The handwheel dial of a rotary table has 180 lines, one for each minute of arc. It is 108 mm in diameter, and its lines start at the edge that faces this part, 0.3 mm away. Users want to read tens of seconds.

Requirements:
- Sit still beside the dial and subdivide its minute, whichever way it is turned.
- Fit over a fixed steel seat, 91.9 mm in diameter and 11 mm long, with a shoulder at its far end.
- Allow its zero to be shifted round the seat and then held, without marking the seat. A brass-tipped M5 set screw, 8 mm long, is in stock for this.
- Stay readable under shop lamps, with coolant about.
- 40 a year.

A minute on the dial is 2°, or 1.9 mm at the rim. Six vernier divisions split it into ten-second steps. Spread over five minutes they would stand 1.6 mm apart, so I spread them over eleven, which gives 3.5 mm and far less crowding. They run both ways from the zero, 13 lines in all, with every third line 6 mm long and the rest 4.

The collar is C45, parted from tube, with the lines cut on a five-axis mill and satin chrome against glare and rust. Outside it matches the dial's 108 mm, so the lines meet at one level. The reading edge is broken only 0.3.

The 92 mm bore slides on the seat by hand. That leaves a wall of 8 mm, which just hides the 8 mm set screw. The screw sits 70° from the zero, clear of the lines.

The lines are 0.5 mm wide and one step is 0.31, so users judge by line centres.

The model, in FreeCAD:

```python
"""Vernier collar. Six divisions each way, over eleven minutes, read ten seconds.

z runs along the dial's shaft, from the middle of the table's worm toward the dial: the seat's shoulder is at 258, the reading edge at 269."""

import FreeCAD as App
import Part
from FreeCAD import Vector

SLIP = 0.1  # play of a ring that is pushed on by hand
TIPPED_L = 8
TICK_DEPTH, TICK_R = 0.12, 0.35  # engraved lines, shallow enough to leave blunt edges
READING_EDGE = 0.3
WHEEL_TEETH = 120  # the dial has three degrees to a turn
DIAL_D = 108
COLLAR_SEAT_D = 92
CARRIER_STEP = 258
CARRIER_END = 269
DIAL_TICKS = 360 * 60 // WHEEL_TEETH
DIAL_INDEX = 90
COLLAR_DIVISIONS = 6
COLLAR_LINES = (-4, -6)
X = Vector(1, 0, 0)
Z = Vector(0, 0, 1)


def facing(origin, z, x):
    """A place whose z points along z."""
    return App.Placement(origin, App.Rotation(x, z.cross(x), z, "ZXY"))


def radial(r, angle, z):
    """A place on a round face, looking outward."""
    return App.Placement(Vector(), App.Rotation(Z, angle)) * facing(Vector(r, 0, z), X, Z)


COLLAR_LOCK = radial((COLLAR_SEAT_D - SLIP) / 2 + TIPPED_L, 20, (CARRIER_STEP + CARRIER_END) / 2)


def turn(*corners):
    """Revolves a section of (radius, z) about z."""
    points = [Vector(r, 0, z) for r, z in corners]
    section = Part.Face(Part.makePolygon(points + points[:1]))
    return section.revolve(Vector(), Z, 360)


def bore_through(shape, d, z0, z1, edge=0.5):
    """A bore along z with both mouths broken."""
    r = d / 2
    return shape.cut(turn((0, z0), (r + edge, z0), (r, z0 + edge), (r, z1 - edge), (r + edge, z1), (0, z1)))


def drill(shape, places, d, depth, above=0):
    """Holes that run down the z of each place, from above over it."""
    hole = Part.makeCylinder(d / 2, depth + above, Vector(0, 0, -depth))
    return shape.cut([hole.transformed(place.toMatrix()) for place in places])


def engrave(shape, r, z, ticks):
    """Round-bottomed lines along a rim of radius r, from its edge at z: (angle, length) each."""
    cutters = []
    for angle, length in ticks:
        line = Part.makeCylinder(TICK_R, -length, Vector(r + TICK_R - TICK_DEPTH, 0, z + length))
        cutters.append(line.rotated(Vector(), Z, angle))
    return shape.cut(cutters)


collar = turn((0, CARRIER_STEP), (DIAL_D / 2 - 0.5, CARRIER_STEP), (DIAL_D / 2, CARRIER_STEP + 0.5),
              (DIAL_D / 2, CARRIER_END - READING_EDGE), (DIAL_D / 2 - READING_EDGE, CARRIER_END), (0, CARRIER_END))
collar = bore_through(collar, COLLAR_SEAT_D, CARRIER_STEP, CARRIER_END)
collar = drill(collar, [COLLAR_LOCK], 5, 10, 2)
step = (2 - 1 / COLLAR_DIVISIONS) * 360 / DIAL_TICKS
collar = engrave(collar, DIAL_D / 2, CARRIER_END,
                 [(DIAL_INDEX + k * step, COLLAR_LINES[k % 3 == 0]) for k in range(-COLLAR_DIVISIONS, COLLAR_DIVISIONS + 1)])

result = collar
Part.show(result)
```
